Please design the turning member of a small holding brake. It carries a bonded friction ring on each face, is squeezed between two plates by 40.5 N, and passes 0.36 N m to the motor shaft. Released, it must float 0.12 mm along the shaft and run free at 3,000 rpm.

Datum: its rear friction-ring seat, on the axis, forward positive.

- Friction rings: 25 mm outside, 20 inside, 0.5 thick. The two seats are 1 mm apart.
- Hub on the shaft: 11.4 mm square with 1.8 mm corner radii, from −6.9 to +1.1. Total rotary play on it: 1.7° at most.
- Rear plate: bore 18.5, from −2.3 to −0.5, stationary. A circuit board starts at −3.8.
- The front plate is the armature of an electromagnet; stray flux must not drag the disc along.

Dry, warm surroundings. 15,000 a year.

Stray flux rules out ordinary steel, so the disc is stainless 303, which is barely magnetic and cuts freely. It is turned from bar, and the square is broached right through.

A 1 mm disc alone would bear on the hub over 1 mm at most. A 17.5 mm boss reaches back through the rear plate's bore and makes the square 3.5 mm long. The hub's flats end 3.9 mm from their middle, so 0.36 N m puts about 23 N on each of four contact lines. The boss spreads that over more than three times the length. It does not keep the disc from tilting: with 0.1 mm of play on the hub it could still lean about 1.6°, and the plates stop it first, at about 0.3°.

The square is 11.5 mm, 0.1 over the hub. That lets the disc slide and gives about 1.5° of play. Its corner radius of 1.5 mm is smaller than the hub's 1.8, so the flats drive and the corners stay clear. The wall outside a corner is 1.2 mm, and 0.9 at the boss's chamfered end. The boss clears the plate by 0.5 mm all round.

CAD program (OpenSCAD, mm):

```openscad
// Brake disc. Z = 0 is the face from which its boss reaches back through the rear plate.

$fn = 96;

lead_in = 0.3;                                  // chamfer on the boss's rear edge
disc_d = 25;
disc_t = 1;
disc_boss_d = 17.5;
disc_l = 3.5;
disc_square = 11.5;
disc_corner_r = 1.5;

// The profile that is revolved, through [diameter, z].
module half_section(points) {
    polygon([for (p = points) [p[0] / 2, p[1]]]);
}

module rounded_square(size, r) {
    offset(r) square(size - 2 * r, center = true);
}

disc_outside = [
    [disc_boss_d - 2 * lead_in, disc_t - disc_l],
    [disc_boss_d, disc_t - disc_l + lead_in],
    [disc_boss_d, 0],
    [disc_d, 0],
    [disc_d, disc_t]
];

difference() {
    rotate_extrude()
        half_section([[0, disc_t - disc_l], each disc_outside, [0, disc_t]]);
    linear_extrude(2 * disc_l, center = true)
        rounded_square(disc_square, disc_corner_r);
}
```
